- Carries a transmitter and a receiver at the front end of a circuit board, and leads heat to the housing.
- Datum: x from the module's nose face, y from mid-plane, z from the board's underside, up positive.
- Optical units: glued on at z 0, x 36.6–43.4, each 5 wide, centred at y ±3. A protective hood stands beside them, out to |y| 5.85.
- Board: glued on at z 0, from x 43.5 rearward. Bare signal vias on its mid-line, in a band 1.6 mm wide from x 47.2 rearward, must not touch metal.
- Below: a soft pad, 14.5 × 11 × 1.5, centred at x 44.5, on a housing face at z −2.7. It wants 10 to 25 % squeeze.
- Heat: up to 3.5 W. Case 0 to 70 °C.
- Needed: 50,000 a year.

Heat from two small units has to spread over the whole pad, which calls for copper. Nickel plating keeps the surface clean for gluing. The shape is flat, so one blanking stroke makes it.

The space below the board is 2.7 mm. A thickness of 1.5 mm leaves 1.2 mm for the pad, a squeeze of 20 %.

The plate runs from x 36.2 to 52 and is 12 mm wide, so it supports both units, the hood's feet and 8.5 mm of the board, and reaches past the pad on all sides. A 2 mm slot, open to the rear from x 46.8, keeps metal away from the vias. All corners have a 0.8 mm radius, which spares the punch.

Copper expands more than glass, so the glue under the optical units has to be proved by thermal cycling.

CAD program (OpenSCAD, mm):

```openscad
// Optical carrier. x and y are the brief's; z 0 here is the plate's underside, 1.5 mm below the board's underside.

$fn = 96;

carrier_x = 36.2;
carrier_end = 52;
carrier_y = 6;
carrier_t = 1.5;
carrier_r = 0.8;
fork_x = 46.8;  // the carrier stands clear of the board's signal vias
fork_w = 2;

module outline() {
    polygon([
        [carrier_x, -carrier_y],
        [carrier_end, -carrier_y],
        [carrier_end, -fork_w / 2],
        [fork_x, -fork_w / 2],
        [fork_x, fork_w / 2],
        [carrier_end, fork_w / 2],
        [carrier_end, carrier_y],
        [carrier_x, carrier_y]
    ]);
}

module plate() {
    // round the outer and inner corners alike
    linear_extrude(height = carrier_t)
        offset(r = carrier_r)
            offset(r = -2 * carrier_r)
                offset(delta = carrier_r)
                    outline();
}

plate();
```
